A thin tube brings a robot joint's output angle to the rear, where a sensor reads a ring magnet. Fix that magnet to the tube. Depths count rearward from the tube's end.

The tube is 4.99 outside with a 4 mm bore. The magnet is 7 x 12 x 2, magnetised across, and must lie at 0.4 to 2.4. The drive board begins at 3.8. A sleeve 3.9 across comes out of the tube with four wires in it; its end is flared to 5.3 over the last 2.3 mm, finishes level with the magnet's rear face and needs support there.

Round the tube turns the motor's shaft, 17 times faster, with an 8.4 bore that ends at -0.8. A ball bearing's rear face lies at -3.7, and its outer ring starts at 7.2 across. The only load is the wires' slight twist, but the angle must never slip. The sensor needs all the field it can get. Quantity: 1,500 a year.

A magnet with a 7 mm hole, magnetised across, loses field in the gap at its middle. A steel core leads the flux round the wires' bore, so the holder is 11SMnPb30, turned from bar and blackened.

Its 4.97 bore is pressed 2.9 onto the tube until an inner lip meets the tube's end. That stop sets the magnet's depth without gauging. The hub is 7.8 across, which leaves 0.3 a side in the turning shaft. Its front corner has a 0.6 chamfer, so the face is 6.6 across and stays inside the bearing's outer ring.

The magnet is bonded on a 6.96 seat, against the hub's shoulder. Inside, the lip's 4.2 bore passes the sleeve, then opens over 1.8 to 5.3, at the slope of the sleeve's flare. The flare rests there, and the wires meet no steel edge. At the mouth 0.5 of wall remains inside the outer chamfer.

The part in CadQuery (millimetres):

```python
"""Output magnet holder. z = 0 is its front face, 2.9 before the tube's end, and z runs rearward.

Names ending in _AT are depths from a face at the joint's front; on that scale the tube's end lies at 53.2.
"""

import cadquery as cq

LEAD = 0.3
PRESS = 0.02
TUBE_BRG_D = 5
WIRE_HOLE_D = 4.2
BOND = 0.04
OUTPUT_MAGNET_D, OUTPUT_MAGNET_T, OUTPUT_MAGNET_AT = (7, 12), 2, 53.6
OUTPUT_HOLDER_AT, OUTPUT_HOLDER_HUB_D, BELL_D, BELL_L = 50.3, 7.8, 5.3, 1.8  # steel: it leads its magnet's flux round the bore
OUTPUT_HOLDER_NOSE = 0.6  # chamfered, so that its face stays inside the ball bearing's outer ring
TUBE_D = TUBE_BRG_D - 0.01
TUBE_AT = 1.8
TUBE_L = 51.4
TUBE_TIGHT = TUBE_D - PRESS  # the holder is pressed onto the tube

OUTPUT_FACE, HOLDER_LIP = OUTPUT_MAGNET_AT - OUTPUT_HOLDER_AT, TUBE_AT + TUBE_L - OUTPUT_HOLDER_AT  # the lip stops on the tube's end; behind it a bell seats the liner
OUTPUT_HOLDER_L = OUTPUT_FACE + OUTPUT_MAGNET_T
SEAT_D = OUTPUT_MAGNET_D[0] - BOND

# half section as (radius, z) points
OUTPUT_HOLDER = [
    (TUBE_TIGHT / 2, LEAD),
    (TUBE_TIGHT / 2 + LEAD, 0),
    (OUTPUT_HOLDER_HUB_D / 2 - OUTPUT_HOLDER_NOSE, 0),
    (OUTPUT_HOLDER_HUB_D / 2, OUTPUT_HOLDER_NOSE),
    (OUTPUT_HOLDER_HUB_D / 2, OUTPUT_FACE),
    (SEAT_D / 2, OUTPUT_FACE),
    (SEAT_D / 2, OUTPUT_HOLDER_L - LEAD),
    (SEAT_D / 2 - LEAD, OUTPUT_HOLDER_L),
    (BELL_D / 2, OUTPUT_HOLDER_L),
    (WIRE_HOLE_D / 2, OUTPUT_HOLDER_L - BELL_L),
    (WIRE_HOLE_D / 2, HOLDER_LIP),
    (TUBE_TIGHT / 2, HOLDER_LIP),
]

holder = cq.Workplane("XZ").polyline(OUTPUT_HOLDER).close().revolve(360, (0, 0), (0, 1))

result = holder
```
